- Close the cable groove in the inner face of a machine column, so that nobody can touch or snag the cables. In one column they include 230 V.
- Datum: y from the machine's front, z from the bench.
- Column face: y 420 to 490. The groove runs from y 434 to 454.
- M3 threads in the face at y 428 and 470, z 145, 265 and 400.
- Deck below at z 110; beam above from z 429.
- There is a left and a right column, mirrored.
- The cover must be earthed through its column, and come off with a hand key for service.
- No load beyond a knock; glue drips possible.
- 400 a year.

One flat sheet can serve both columns: turned over, its hole pattern is mirrored. So there are no bends, and both faces are coated alike. I laser it from 1.2 mm DC01, brush the cut edges and powder-coat it all over.

It measures 56 × 317.5 mm. That laps the groove by 12 mm in front and 24 mm behind, which takes in both rows of screws. It stops 0.5 mm above the deck and 1 mm below the beam, so it comes off without moving either.

Six M3 button screws hold it through 3.4 mm holes. The longest distance between them is 135 mm, short enough for the thin sheet to lie flat.

Masking the coat for an earth contact would cost a step on every piece. Toothed washers under the screw heads bite through the powder instead, and the screws lead to the column.

CAD program (build123d, mm):

```python
"""Duct cover."""

from build123d import *

def grid(us, vs):
    return [(u, v) for u in us for v in vs]


CLEAR = {3: 3.4, 4: 4.5, 5: 5.5, 6: 6.6, 8: 9}  # ISO 273 medium
SHEET = 1.2
DEPTH = 490
DECK = 110
COLUMN_FRONT = 420
COLUMN_TOP = 555
BEAM_HALF = 63
BEAM_Z = COLUMN_TOP - BEAM_HALF
DUCT_SCREWS = grid((428, 470), (145, 265, 400))
X = Vector(1, 0, 0)
Y = Vector(0, 1, 0)
ADD, CUT = Mode.ADD, Mode.SUBTRACT
STANDING = (Align.CENTER, Align.CENTER, Align.MIN)


def on_x(x, points):
    return [(x, y, z) for y, z in points]


def facing(point, way):
    return Plane(point, z_dir=way).location


def outline(corners):
    """A sketch through corners (u, v) or (u, v, radius)."""
    with BuildSketch(mode=Mode.PRIVATE) as sketch:
        with BuildLine():
            Polyline([c[:2] for c in corners], close=True)
        make_face()
        for u, v, radius in (c for c in corners if len(c) > 2 and c[2]):
            fillet(sketch.vertices().sort_by_distance((u, v, 0))[0], radius)
    return sketch.sketch


def prism(axis, corners, span, mode=ADD):
    """An outline extruded along an axis; its corners are in the other two coordinates."""
    plane = Plane.YZ if axis == X else Plane.XZ if axis == Y else Plane.XY
    extrude(Pos(axis * min(span)) * (plane * outline(corners)), max(span) - min(span), dir=axis, mode=mode)


def oblong(us, vs, radius=0):
    return [(us[0], vs[0], radius), (us[1], vs[0], radius), (us[1], vs[1], radius), (us[0], vs[1], radius)]


def bosses(points, way, d, length, mode=ADD):
    with Locations(*[facing(p, way) for p in points]):
        Cylinder(d / 2, length, align=STANDING, mode=mode)


def holes(points, way, d, depth):
    bosses(points, way, d, depth, CUT)


with BuildPart() as p:
    prism(X, oblong((COLUMN_FRONT + 2, DEPTH - 12), (DECK + 0.5, BEAM_Z - BEAM_HALF - 1), 1), (0, SHEET))
    holes(on_x(0, DUCT_SCREWS), X, CLEAR[3], SHEET)

result = p.part
```
